This plate hangs a delta robot's three drive boxes from a gantry. Positions are x, y in mm from the robot's axis.

- Gantry: eight M10 threads on a 150 circle, the first 30 degrees from x, round a 110 opening that must stay free for an air line.
- Boxes: three feet of 84 × 175, the first centred at (84, -200) with its length along y, the others turned 120 and 240 degrees.
- Each foot has four M8 threads, 42 × 122 apart, and two 10 mm dowels 51 apart along its length.
- M5 threads for a bracket, cable clips and earth leads: (81, -68), (69, -68), (32, 90), (-90, -64), (-45, -64), (44, -100), (86, 8).
- Loads: 418 N m from each drive about x of its own box, and 2.2 kN on the worst M10.
- Dry hall. 100 a year, with no money for patterns.

The plate has to join three offset feet to a small bolt circle, so its outline is a pinwheel: a middle with three arms, each as wide as a box. A casting would need a pattern, so I cut the blank from 6061-T6 plate by plasma and machine both faces.

A drive's 418 N m over the 122 mm pitch is 3.4 kN on two M8 screws. With 24 mm of thickness their heads sink 16 mm below the gantry face and still clamp 8 mm of plate. The M10 heads sink 11 mm from the other side.

The three feet are cut back 2 mm on the gantry side, so only the middle bears on the gantry and the plate can't rock on its ends. The dowel holes are reamed 0.03 under size for a press fit. The seven M5 threads are 12 mm deep and stay blind.

CAD program (CadQuery, mm):

```python
"""Base plate. z = 0 is the gantry face and the boxes' side is up, so it hangs the other way up; x and y are as seen from the boxes."""

import math
import cadquery as cq

LEGS = (0, 120, 240)
SHOULDER_R = 200
PITCH = {3: 0.5, 4: 0.7, 5: 0.8, 8: 1.25}
TAP_DRILL = {3: 2.5, 4: 3.3, 5: 4.2, 8: 6.8}
CLEARANCE = {3: 3.4, 4: 4.5, 5: 5.5, 8: 9, 10: 11}
COUNTERBORE = {3: 6, 4: 8, 5: 9, 8: 15, 10: 17}
DRILL_POINT = 140
LEAD_IN = 0.5
PIN_PRESS = 0.03                # off the reamed hole of a dowel pin
BASE_T = 24
PAD_H = 2
OPENING_D = 110
PLATE_CORNER_R = 6.5            # inside corners of the outline
MOUNT_PCD, MOUNT_N, MOUNT_START, MOUNT_SINK = 150, 8, 30, 11
BOX = 175
BOX_DEPTH = 84
BOX_FACE = 42                   # from the robot's axis to the near side of a foot
BOX_SCREWS = (42, 122)          # pitch across and along the box
BOX_GRIP = 8                    # plate under a box screw's head
DOWEL_D = 10
DOWEL_PITCH = 51
BOX_MIDDLE = BOX_FACE + BOX_DEPTH / 2
BRACKET_AT, BRACKET_SCREWS_AT, PLATE_THREAD = (104, -68), (23, 35), 12
EARTH_STUDS = ((44, -100), (86, 8))                  # for the two earth leads
CLIP_OUT = 13
CLIPS_AT = ((45, 90, -90), (-90, -51, 0), (-45, -51, 0))        # x, y and the cable's heading


def polar(radius, angle):
    return radius * math.cos(math.radians(angle)), radius * math.sin(math.radians(angle))


def circle_of(pcd, count, start=0):
    return [polar(pcd / 2, start + 360 * i / count) for i in range(count)]


def turned(point, angle):
    x, y = point
    c, s = polar(1, angle)
    return x * c - y * s, x * s + y * c


def point_depth(d):
    return d / 2 / math.tan(math.radians(DRILL_POINT / 2))


def drilled_depth(size, thread):
    return thread + 3 * PITCH[size]


def tapped(size, thread):
    """The room of a blind tapped hole that goes down from z = 0."""
    core, deep = TAP_DRILL[size] / 2, drilled_depth(size, thread)
    return (
        cq.Workplane("XZ")
        .polyline([(0, 0), (size / 2, 0), (size / 2, -thread), (core, -thread), (core, -deep),
                   (0, -deep - point_depth(2 * core))])
        .close()
        .revolve(360, (0, 0), (0, 1))
    )


MOUNT_HOLES = circle_of(MOUNT_PCD, MOUNT_N, MOUNT_START)
BOX_HOLES = [(i * BOX_SCREWS[0] / 2, j * BOX_SCREWS[1] / 2) for i in (-1, 1) for j in (-1, 1)]
PLATE_HOLES = [turned((BOX_MIDDLE + x, y - SHOULDER_R), leg) for leg in LEGS for x, y in BOX_HOLES]
DOWEL_HOLES = [turned((BOX_MIDDLE, j * DOWEL_PITCH / 2 - SHOULDER_R), leg) for leg in LEGS for j in (-1, 1)]
CLIP_SCREWS = [(x + polar(CLIP_OUT, heading - 90)[0], y + polar(CLIP_OUT, heading - 90)[1]) for x, y, heading in CLIPS_AT]
PLATE_THREADS = [*((BRACKET_AT[0] - y, BRACKET_AT[1]) for y in BRACKET_SCREWS_AT), *CLIP_SCREWS, *EARTH_STUDS]


def plate_outline():
    inner, outer, back = BOX / 2 - SHOULDER_R, -BOX / 2 - SHOULDER_R, BOX_FACE + BOX_DEPTH
    corners = [(BOX_FACE, inner), (BOX_FACE, outer), (back, outer), (back, inner)]
    return [turned(corner, leg) for leg in LEGS for corner in corners]


plate = (
    cq.Workplane("XY")
    .polyline(plate_outline())
    .close()
    .extrude(BASE_T)
    .edges("|Z")
    .sort(lambda e: e.Center().Length)[:3]
    .fillet(PLATE_CORNER_R)
)

# The feet stand back from the mounting face
foot = (
    cq.Workplane("XY")
    .box(BOX_DEPTH + 4 * PLATE_CORNER_R, BOX, PAD_H, centered=(True, True, False))
    .translate((BOX_MIDDLE, -SHOULDER_R, 0))
)
for leg in LEGS:
    plate = plate.cut(foot.rotate((0, 0, 0), (0, 0, 1), leg))

dowel_bore = DOWEL_D - PIN_PRESS
plate = (
    plate.faces(">Z")
    .workplane(origin=(0, 0, 0))
    .hole(OPENING_D)
    .pushPoints(MOUNT_HOLES)
    .cboreHole(CLEARANCE[10], COUNTERBORE[10], MOUNT_SINK)
    .pushPoints(PLATE_HOLES)
    .hole(CLEARANCE[8])
    .pushPoints(DOWEL_HOLES)
    .cskHole(dowel_bore, dowel_bore + 2 * LEAD_IN, 90)
)

# The box screws' heads sink in from the gantry face
plate = plate.cut(
    cq.Workplane("XY").pushPoints(PLATE_HOLES).circle(COUNTERBORE[8] / 2).extrude(BASE_T - BOX_GRIP)
)

thread_room = tapped(5, PLATE_THREAD)
for x, y in PLATE_THREADS:     # for bracket, clips and earth
    plate = plate.cut(thread_room.translate((x, y, BASE_T)))

result = plate
```
